This end housing closes the last pole of a 380 V knife switch and holds the lever's detent. Sizes in mm: x back and y up from the shaft axis, z outward from the seam.

- Terminals press flat on the seam. Four tongues, 5.9 by 11.5, 3.5 long, enter at (±50.45, ±45.25).
- Two studs in 10 mm tubes at (-8, ±42) clamp it with 5 kN each.
- Live blades sweep radius 50 to z 6, visible through a pane 2 thick, 74.6 high, at x -52.5, reaching z 27.8.
- A 36.8 journal turns at z 9 to 25.
- A 5 mm cam, radius 27, starts at z 30.3. Its two lugs, 10 wide, radius 34, stop 45° either side of 135° and 315°, with 1.15 kN each. A 4.5 mm stop plate lies on the cam, up to z 39.8; its lugs match the cam's and back them up.
- Plungers 19.6 wide, 14 deep, slide at 45° and 225°. Springs push 486 N at radius 67.
- A flat bracket covers z 40.
- Yearly need: 20,000.

One side of this housing faces live blades and the other holds a sprung mechanism. Bakelite insulates, and it hardly creeps under the studs. It is compression moulded along the shaft. Every pocket opens to the seam or the outer face, so the mould needs no slides, and the bracket becomes the detent's lid.

- The body is 112 mm square. Its corners reach 76 mm from the axis, so springs ending at 67 mm fit on the diagonal.
- The plunger channels are 14.4 mm deep for 14 mm plungers. That leaves a 4.6 mm wall to the blade chamber.
- Each stop takes 1.15 kN. On the cam's lug alone, 5 x 4.5 mm, that is 51 MPa in compression. That is a mean: the stops lean back 1° for draft, so the cam's inner edge bears hardest. The stop plate's lug starts 0.09 to 0.17 mm clear of them, so its help isn't counted.
- The journal's bore is 37.2 mm at its mouth, 0.2 mm clear all round. Its sleeve stands 11.7 mm into the chamber, which lengthens the bearing.
- The window is 71 mm high, and the pane stands in a groove behind it.
- Three pockets in the outer face thin the heavy rim, so it cures with the rest.

The part in CadQuery (millimetres):

```python
"""Right housing. Its outer face holds the detent, and the stops for I and II."""

from math import atan, cos, degrees, radians, sin, tan
import cadquery as cq

PITCH = 65
THROW = 45  # from 0 to I or II
DRAFT, FIT_DRAFT = 1, 0.6
PLAY = 0.2
BAR_T = 6
PAD_AT = (40, 46)  # pads across the seam press the terminals against this housing; here the corners are cored
CORNERS = [(x, y) for x in (1, -1) for y in (1, -1)]
PADS = [(x * PAD_AT[0], y * PAD_AT[1]) for x, y in CORNERS]
BODY, BODY_R = 112, 7
CROWN = 0.4  # the outside falls this much toward each seam for draft
END_L = 40
WALL = 5.5
END_X = PITCH + END_L
ROOM_RIGHT = 24
CHAMBER_R, CHAMBER_Y, CHAMBER_FRONT, RIB, CORING_R, CORING_D = 52, 49, 47.5, 4, 1.5, 4.5
WINDOW_W, WINDOW_H, MULLION = 41, 71, 3
RECESS_RIGHT = 28
PANE_T, PANE_X, PANE_GRIP = 2, 52.5, 2  # the pane stands in grooves
SLEEVE_R = 22
VENT_W, VENT_H, VENT_PITCH = 28, 5, 14
STUDS = [(-8, 42), (-8, -42)]
TUNNEL_R = 10.5
TUBE_D = 10
TUBE_PLAY = 0.3
TONGUE_X, TONGUE_Y, TONGUE_H, TONGUE_PLAY = (47.5, 53.4), (39.5, 51), 3.5, 0.15  # align the housings, and bar the seam beside the terminals
HUB_HALF = 12
JOURNAL_R = 18.4
END_PLAY = 0.3
CAM_T = 5
CAM_R = 27
LUG_R = 34
LUG_W = 10
DETENT_ANGLE = 45
DETENT_SPRING = {"wire": 2.4, "outer": 14, "active_coils": 8, "free_length": 42, "fitted_length": 29}
DETENT_DEEP = DETENT_SPRING["outer"] + 2 * PLAY
PLUNGER_X = END_X - DETENT_DEEP / 2
CAM_X = PLUNGER_X - CAM_T / 2
CAM_FLOOR = CAM_X - PLAY - PITCH
ROLLER_D = 8
ROLLER_R = CAM_R + ROLLER_D / 2
PLUNGER_W = 19.6
PLUNGER_WALL = 2.5
SPRING_SEAT, SKIRT = ROLLER_D / 2 + 0.5 + PLUNGER_WALL, 19  # from the roller's axis
CHANNEL_END = ROLLER_R + SPRING_SEAT + DETENT_SPRING["fitted_length"]


def polar(r, angle, across=0):
    """The point r out along that angle and `across` to the left of it."""
    c, s = cos(radians(angle)), sin(radians(angle))
    return r * c - across * s, r * s + across * c


def drafted(width, height, start, end, at=(0, 0), angle=DRAFT):
    """A block of width by height at z = start, drawn to z = end and shrinking by its draft."""
    return cq.Workplane("XY", origin=(*at, start)).rect(width, height).extrude(end - start, taper=angle)


def taper_pin(d, start, end, at=(0, 0), angle=FIT_DRAFT):
    """A round pin of diameter d at z = start, shrinking by its draft toward z = end."""
    tip = d / 2 - abs(end - start) * tan(radians(angle))
    return cq.Solid.makeCone(d / 2, tip, abs(end - start), cq.Vector(*at, start), cq.Vector(0, 0, end - start))


# from the seam at z = 0 to the widest section at z = END_L
pole = -BAR_T / 2
floor = pole + ROOM_RIGHT
shell = cq.Sketch().rect(BODY, BODY).vertices().fillet(BODY_R)
housing = (
    cq.Workplane("XY", origin=(0, 0, END_L))
    .placeSketch(shell)
    .extrude(-END_L, taper=degrees(atan(CROWN / END_L)))
)

# the chamber, with the studs' tunnels left standing in it
chamber = drafted(BODY, 2 * CHAMBER_Y, 0, floor, (BODY / 2 - CHAMBER_FRONT, 0)).intersect(
    taper_pin(2 * CHAMBER_R, 0, floor, angle=DRAFT)
)
tunnel_d = 2 * TUNNEL_R + 2 * floor * tan(radians(DRAFT))
for x, y in STUDS:
    tunnel = (
        cq.Workplane("XY", origin=(x, y + y / 2, floor))
        .slot2D(abs(y) + tunnel_d, tunnel_d, 90)
        .extrude(-floor, taper=DRAFT)
    )
    chamber = chamber.cut(tunnel)
housing = housing.cut(chamber)
for at in PADS:
    housing = housing.cut(taper_pin(CORING_D, 0, floor, at))

# window, rebate and groove for the pane
housing = housing.cut(drafted(BODY / 2, WINDOW_H, 0, pole + WINDOW_W / 2, (-BODY / 2, 0), FIT_DRAFT))
rebate_x = PANE_T / 2 + PLAY / 2 - PANE_X
housing = housing.cut(drafted(2 * WALL, WINDOW_H, 0, pole + RECESS_RIGHT, (rebate_x - WALL, 0), FIT_DRAFT))
groove_l = pole + (PITCH - MULLION) / 2
ease = PLAY + 2 * groove_l * tan(radians(FIT_DRAFT))
housing = housing.cut(
    drafted(PANE_T + ease, WINDOW_H + 2 * PANE_GRIP + ease, 0, groove_l, (-PANE_X, 0), FIT_DRAFT)
)

# vents
for y in (-VENT_PITCH, 0, VENT_PITCH):
    housing = housing.cut(drafted(3 * WALL, VENT_H, 0, pole + VENT_W / 2, (CHAMBER_R, y)))

mouth = pole + HUB_HALF + END_PLAY  # the sleeve carries the rotor's journal
housing = housing.union(
    taper_pin(2 * SLEEVE_R + 2 * (floor - mouth) * tan(radians(DRAFT)), floor, mouth, angle=DRAFT)
)
housing = housing.cut(taper_pin(2 * (JOURNAL_R + PLAY), mouth, END_L))
for at in STUDS:
    housing = housing.cut(taper_pin(TUBE_D + TUBE_PLAY + 2 * END_L * tan(radians(FIT_DRAFT)), 0, END_L, at))

# sockets for the next housing's tongues
(inner, outer), (low, high) = TONGUE_X, TONGUE_Y
tongue = (
    cq.Sketch()
    .rect(outer - inner + 2 * TONGUE_PLAY, high - low + 2 * TONGUE_PLAY)
    .vertices("<X")
    .fillet(0.5 + TONGUE_PLAY)
    .reset()
    .vertices(">X")
    .fillet(2.5 + TONGUE_PLAY)
    .reset()
)
sockets = (
    cq.Workplane("XY", origin=((inner + outer) / 2, (low + high) / 2, 0))
    .placeSketch(tongue)
    .extrude(TONGUE_H + PLAY, taper=3 * DRAFT)
    .mirror("YZ", (0, 0, 0), union=True)
    .mirror("XZ", (0, 0, 0), union=True)
)
housing = housing.cut(sockets)

# room for the cam, and for its lugs between their stops
stop = LUG_W / 2 + (END_L - CAM_FLOOR) * tan(radians(DRAFT))
housing = housing.cut(taper_pin(2 * (CAM_R + 1), END_L, CAM_FLOOR, angle=DRAFT))
for angle in (DETENT_ANGLE + 90, DETENT_ANGLE - 90):
    lug_room = (
        cq.Workplane("XY", origin=(0, 0, END_L))
        .polyline([
            polar(0, angle - THROW, -stop),
            polar(BODY, angle - THROW, -stop),
            polar(BODY, angle + THROW, stop),
            polar(0, angle + THROW, stop),
        ])
        .close()
        .extrude(CAM_FLOOR - END_L, taper=DRAFT)
        .intersect(taper_pin(2 * (LUG_R + 1), END_L, CAM_FLOOR, angle=DRAFT))
    )
    housing = housing.cut(lug_room)

# coring, drawn with x along the detent and then turned into place
coring = (
    cq.Sketch()
    .rect(BODY - 2 * WALL, BODY - 2 * WALL, -DETENT_ANGLE)
    .circle(LUG_R + 1 + RIB, mode="s")
    .rect(2 * BODY, PLUNGER_W + 2 * WALL, mode="s")
    .push([polar(STUDS[0][0], -DETENT_ANGLE)])
    .rect(2 * TUNNEL_R, BODY, -DETENT_ANGLE, mode="s")
    .reset()
    .push([polar(-BODY / 4, -DETENT_ANGLE, -BODY / 2)])  # the small corner beside the lower tunnel stays solid
    .rect(BODY / 2, BODY / 3, -DETENT_ANGLE, mode="s")
    .reset()
    .vertices()
    .fillet(CORING_R)
    .reset()
)
cores = (
    cq.Workplane("XY", origin=(0, 0, END_L))
    .placeSketch(coring)
    .extrude(CAM_FLOOR - END_L, taper=DRAFT)
    .rotate((0, 0, 0), (0, 0, 1), DETENT_ANGLE)
)
housing = housing.cut(cores)

# channels: wide for the plungers, narrow for their springs
ease = 2 * PLAY + 2 * DETENT_DEEP * tan(radians(FIT_DRAFT))
for length, width in (
    (2 * (ROLLER_R + SKIRT + 1), PLUNGER_W + ease),
    (2 * CHANNEL_END + PLAY, DETENT_DEEP + PLAY),
):
    channel = drafted(length, width, END_L, END_L - DETENT_DEEP, angle=FIT_DRAFT)
    housing = housing.cut(channel.rotate((0, 0, 0), (0, 0, 1), DETENT_ANGLE))
housing = housing.cut(taper_pin(2 * SLEEVE_R, END_L, END_L - DETENT_DEEP))

result = housing
```
